One of these a year: a shelf inside a small robot for its motor battery and fuse board. Datum: the car's centre line and wheel axle, y toward the tail, mm.

It stands on four M3 pillars at x ±18.5, y 5.5 and −31.5. The battery holder (77 x 41, 109 g with cells) lies across the car, centred on (6.5, −38), with M3 screws at (−14.5, −38) and (27.5, −38). It covers the two front pillars.

The fuse board is 46 wide, from y −17 to 13, and shares the rear pillars' screws. Its fuses, over x ±13, y −13 to 4, get hot when they trip. Motor leads drop past at x ±28 to ±32 for y −10 to 22, and the controller's plugs rise from y 16 back. The front wall's inner face is at y −64, but at the holder's height the screw heads of the ultrasonic sensor's mount reach back to y −59.4, 0.9 short of the holder. The deck has to lift out for service.

The load is about 1 N, so a flat plate does: 3 mm acrylic, laser-cut.

The holder hides the front pillars, so the deck only rests on those and is screwed to the rear two. The cells' weight acts 6.5 ahead of the front pillars, which pulls the rear screws up by only 1.07 N × 6.5 / 37 = 0.2 N. Two screws also make it quick to lift out.

Under the cells the deck is 66 wide, which leaves 5.5 beyond the outer holder screw's centre. The holder may overhang. Behind y −20 it steps in to the fuse board's 46, so the motor leads drop past its edges, and it ends at y 13, short of the controller's plugs.

A 26 x 17 window under the fuses keeps their heat off the acrylic. Corners are 3 mm radius and all holes 3.4.

CAD program (CadQuery, mm):

```python
"""Battery deck. It lies on four pillars and is screwed to the rear two; with those two screws out and the fuse board's switch and harness plugs pulled, it lifts out with its cells"""

import cadquery as cq

SIDES = (1, -1)  # left, right
ACRYLIC_T = 3
M3_HOLE = 3.4
DRIVER_HOLES = 37
DRIVER_Y = -13
DECK_W, DECK_FRONT, DECK_STEP, DECK_REAR, DECK_R = 66, -55, -20, 13, 3  # full width under the cells, narrow behind the step
DECK_WINDOW, DECK_WINDOW_Y = (26, 17), -4.5  # under the fuses, which get hot when they trip
HOLDER_AT = (6.5, -38)
LITHIUM = dict(holes=[(-21, 0), (21, 0)])  # screws between the cells
FUSE_BOARD_W = 46


def square(wide, long, y=0):
    return [(sx * wide / 2, y + sy * long / 2) for sy in SIDES for sx in SIDES]


DRIVER_POSTS = square(DRIVER_HOLES, DRIVER_HOLES, DRIVER_Y)
DECK_POSTS = DRIVER_POSTS[:2]  # the rear pair

wide, narrow = DECK_W / 2, FUSE_BOARD_W / 2
half = [(wide, DECK_FRONT), (wide, DECK_STEP), (narrow, DECK_STEP), (narrow, DECK_REAR)]
window = (
    cq.Workplane("XY")
    .center(0, DECK_WINDOW_Y)
    .rect(*DECK_WINDOW)
    .extrude(ACRYLIC_T)
    .edges("|Z")
    .fillet(DECK_R)
)
deck = (
    cq.Workplane("XY")
    .polyline(half + [(-x, y) for x, y in reversed(half)])
    .close()
    .extrude(ACRYLIC_T)
    .edges("|Z")
    .fillet(DECK_R)
    .cut(window)
    .faces(">Z")
    .workplane(origin=(0, 0, 0))
    .pushPoints(DECK_POSTS + [(HOLDER_AT[0] + x, HOLDER_AT[1] + y) for x, y in LITHIUM["holes"]])
    .hole(M3_HOLE)
)

result = deck
```
